When a closing spring is wound, a pawl on a gear pushes a cam shaft round. When the spring is released the shaft runs ahead, and the pawl must slide over this part until it catches again, once a turn.

Datum: the shaft's axis, with the catching point at 0°.

- Shaft: 16 mm square, milled on a 20 mm round, which cuts off its corners; 12 mm of it free for this part, one flat looking toward 35°.
- Pawl: 8 mm thick, pivoted on the gear at x = 24.5, y = 34 mm. Its finger is 7.5 mm wide, and its inner corner comes down at x = 21 mm on the 0° line. From there its tip rises outward at 6°.
- The pawl pushes toward -y and must not slip out under load. Peak torque is 48 N m.
- Life is 10,000 windings, with no relubrication.
- 1,200 needed a year.

One catch a turn means one step in an otherwise round disc, over which the pawl can ride. The disc is 28 mm in radius and uses the full 12 mm of the square.

The step reaches 7 mm inward from the rim, to meet the finger. At a mean radius of 24.5 mm the peak load is 48 / 0.0245 = 1,960 N, on about 7 x 8 mm of pawl, or 35 MPa. The step's face leans 6° so that its inner end lies deeper. The load then draws the pawl in instead of pushing it out.

The lip stands at y = 0.7 mm, because the pawl's tip rises by that much over the step's 7 mm, and so lies flat on the face. With the lip on the 0° line, the face would lie 0.7 mm below the tip. The gear would turn 1.5° further before they met, and the tip would then bear on the step's sharp lip alone, not on 7 x 8 mm. From there the push would go straight through the pawl's pivot and wouldn't draw it in.

A milled inside corner would be round and hold the pawl's sharp corner off the face. A 5.5 mm wide relief clears it, and still leaves about 7.5 mm of steel to the square hole.

The disc is milled from 42CrMo4 and nitrided, because the pawl slides on it dry. The hole is broached to 16.05 mm, close enough to keep the square from knocking.

The part in CadQuery (millimetres):

```python
"""Drive disc."""

import math
import cadquery as cq


def polar(radius, angle):
    return cq.Vector(radius * math.cos(math.radians(angle)), radius * math.sin(math.radians(angle)), 0)


EYE_T = 12
SQUARE = 16
SQUARE_HOLE = SQUARE + 0.05
DISC_R = 28
DISC_ANGLE = 235
PAWL_RAKE = 6
MILLED = 2.75

lip = cq.Vector(DISC_R, 0.7, 0)  # so high that the pawl's tip lies flat on the face
root = lip - polar(7, PAWL_RAKE)

notch = (
    cq.Workplane("XY")
    .polyline([root, lip + polar(2, PAWL_RAKE), (DISC_R, DISC_R), (root.x, DISC_R)])
    .close()
    .extrude(EYE_T)
)

# room for the pawl's corner
relief_at = root + polar(0.5, PAWL_RAKE) + polar(MILLED, PAWL_RAKE + 90)
relief = (
    cq.Workplane("XY")
    .moveTo(relief_at.x, relief_at.y)
    .slot2D(2 * MILLED + 2, 2 * MILLED, PAWL_RAKE)
    .extrude(EYE_T)
)

square_hole = (
    cq.Workplane("XY")
    .rect(SQUARE_HOLE, SQUARE_HOLE)
    .extrude(EYE_T)
    .edges("|Z")
    .fillet(0.5)
    .rotate((0, 0, 0), (0, 0, 1), -DISC_ANGLE)
)

result = (
    cq.Workplane("XY")
    .circle(DISC_R)
    .extrude(EYE_T)
    .cut(notch)
    .cut(relief)
    .cut(square_hole)
)
```
